Some users weigh samples hung below the balance through a hole in the bench. We need the piece they hang them on.

Datum: the lower end face of the bolt that carries the weighing pan, on its axis.

- **Bolt:** 6 mm across, with an M3 thread 6.5 mm deep in its end.
- **Load:** up to 61 N, straight down, on a loop of cord or wire up to 3 mm thick. The user hooks it on from below, by feel.
- **Room:** a plug closes the opening when it isn't used. Inside, it is 17.5 mm across, with its axis 4.5 mm behind the bolt's. Its floor is 12 mm below the datum, and an overload can push the bolt down by 1.4 mm. The bolt ends inside a hole in the block that carries it. The block's flat underside is 1.5 mm below the datum and reaches 16 mm behind the bolt's axis.

The loop must not turn or unscrew the piece. Rooms are at 10 to 30 °C, and water and 70% ethanol get spilled. We build 4,000 balances a year, with one in each.

The hook must carry 61 N and still fit above the closed plug. I bend it from 3 mm hard-drawn stainless 301 wire, which is strong and stands water and ethanol.

The top 5 mm is threaded M3 and set with thread locker, so that the mouth stays toward the rear, where the plug has room.

The bow has a radius of 3.5 mm to the wire's middle. That leaves 4 mm inside for the 3 mm loop. It also puts the load 3.5 mm off the thread, where the section is weakest: 61 x 3.5 / 1.34 = 160 MPa of bending, plus 61 / 4.5 = 14 MPa of pull. A wider bow would raise the bending in proportion.

The wire turns through 150 degrees and ends in a straight 1 mm tip. The tip leans outward, so the mouth is about 4.2 mm wide and guides the loop in.

The hook reaches 10 mm below the bolt. With the bolt pushed down 1.4 mm, it still clears the plug by 0.6 mm.

The straight shank below the bolt is 5 mm long, so that a 3 mm loop can get over the tip. The tip's upper edge is 5.1 mm below the bolt's end and the block's underside 1.5 mm, which leaves a gap of 3.6 mm. With a 4.5 mm shank and a 1.5 mm tip the gap would be only 2.7 mm, and the loop couldn't get in.

The part in CadQuery (millimetres):

```python
"""Hook."""

import math

import cadquery as cq

HOOK_WIRE, HOOK_R, HOOK_THREAD, HOOK_DROP, HOOK_ANGLE, HOOK_TIP = 3, 3.5, 5, 5, 150, 1


def bow_point(angle):
    a = math.radians(angle)
    return HOOK_R * (1 - math.cos(a)), -HOOK_DROP - HOOK_R * math.sin(a)


path = (
    cq.Workplane("YZ")
    .moveTo(0, HOOK_THREAD)
    .lineTo(0, -HOOK_DROP)
    .threePointArc(bow_point(HOOK_ANGLE / 2), bow_point(HOOK_ANGLE))
    .polarLine(HOOK_TIP, HOOK_ANGLE - 90)
    .wire()
)

hook = cq.Workplane("XY", origin=(0, 0, HOOK_THREAD)).circle(HOOK_WIRE / 2).sweep(path)

result = hook
```
